The top panel of a small classroom robot carries 1 kg of pupils' equipment and must stand a hand leaning on it, 110 N in all. With its centre as datum and y to the rear, it lies on two side rails whose flanges reach in to x ±59 mm, with M3 screws at x ±64, y ±53.5; bumper edges at y ±76.8 and tyres at x ±74 bound it. A standard servo drops in at (0, -44), its 40 mm body lengthwise and its holes on 10 × 49.5 mm. Two pillars with M3 screws stand at x ±26.5, y 57, and a plug 16.1 × 5 mm with its leads must pass near y 50. Users want many M3 mounting points. We build 2,000 a year indoors.

Many openings and no tooling to pay back at this volume point to laser-cut flat sheet: 5052-H32, 1.5 mm, tumbled and powder coated so that the edges are safe for leads and hands.

The outline is 140 × 153 mm, 0.3 mm clear of each bumper. The servo opening is 20.5 × 41 mm with four 4.8 mm holes. A 32 × 5.5 mm cross slot passes the plug.

Besides the two pillar holes there are 24 holes of 3.4 mm, and four long slots 5 mm wide where an M3 bracket can slide. A second cross slot and a rounded triangle complete the pattern.

The centreline is the weak section, with 56 mm of metal left. At 110 N mid-span the moment is 110 × 118 / 4 = 3,245 N mm, and 56 × 1.5² / 6 = 21 mm³ gives 155 MPa against a yield of about 195 MPa. The narrow strips by the servo need a load test.

The model, in CadQuery:

```python
"""Deck."""

import cadquery as cq

SIDES = (-1, 1)
BODY_W = 140
SHEET = 1.5
PANEL_L = 153
PANEL_CORNER_R = 0.8
M3_HOLE, SCREW_HOLE = 3.4, 3.6  # ISO 273 medium and coarse; the coat takes 0.12 of each
SCREW_X = 64
PANEL_SCREW_Y = 53.5
SLOT_W, CROSS_SLOT_W = 5, 5.5
LONG_SLOTS = ((33.5, 24.5, 53), (25, -44, 51))  # x, y, length
WIRE_SLOT_Y = 50
CROSS_SLOTS = ((-8.3, 36), (WIRE_SLOT_Y, 32))  # y, length
SERVO_Y, SERVO_OPENING, SERVO_HOLES, SERVO_HOLE = -44, (20.5, 41), (10, 49.5), 4.8  # standard-size servo
SERVO_SLIT_W, SERVO_SLIT_L = 1.5, 55
TRIANGLE_X, TRIANGLE_BASE_Y, TRIANGLE_TIP_Y, TRIANGLE_R = 21.3, 35.5, 14.5, 5
FRONT_PILLAR = (26.5, 57)
DECK_HOLE_PAIRS = ((55, 60), (55, -10.5), (55, -55), (55, -66.5), (43.5, -55), (43.5, -66.5), (42, -72), (26.5, 2), FRONT_PILLAR)
DECK_HOLES = ((-48, 48.5), (-42, 53), (-42, 6), (-42, 0.5), (-24.5, 17), (-24.5, 45), (48.5, 6), (48.5, 53))


def panel_blank():
    return (
        cq.Workplane("XY")
        .box(BODY_W, PANEL_L, SHEET, centered=(True, True, False))
        .edges("|Z")
        .fillet(PANEL_CORNER_R)
        .rarray(2 * SCREW_X, 2 * PANEL_SCREW_Y, 2, 2)
        .circle(SCREW_HOLE / 2)
        .cutBlind(SHEET)
    )


triangle = (
    cq.Workplane("XY")
    .polyline([(0, TRIANGLE_TIP_Y), (TRIANGLE_X, TRIANGLE_BASE_Y), (-TRIANGLE_X, TRIANGLE_BASE_Y)])
    .close()
    .offset2D(TRIANGLE_R)
    .extrude(SHEET)
)
deck = panel_blank().cut(triangle)

for x, y, length in LONG_SLOTS:
    deck = deck.pushPoints([(-x, y), (x, y)]).slot2D(length, SLOT_W, 90).cutBlind(SHEET)
for y, length in CROSS_SLOTS:
    deck = deck.pushPoints([(0, y)]).slot2D(length, CROSS_SLOT_W).cutBlind(SHEET)

deck = (
    deck.pushPoints([(0, SERVO_Y)])
    .rect(*SERVO_OPENING)
    .cutBlind(SHEET)
    .pushPoints([(0, SERVO_Y)])
    .slot2D(SERVO_SLIT_L, SERVO_SLIT_W, 90)
    .cutBlind(SHEET)
)
servo_holes = (
    cq.Workplane("XY", origin=(0, SERVO_Y, 0))
    .rarray(*SERVO_HOLES, 2, 2)
    .circle(SERVO_HOLE / 2)
    .extrude(SHEET)
)
deck = deck.cut(servo_holes)

deck = (
    deck.pushPoints([*DECK_HOLES, *[(s * x, y) for x, y in DECK_HOLE_PAIRS for s in SIDES]])
    .circle(M3_HOLE / 2)
    .cutBlind(SHEET)
)

result = deck
```
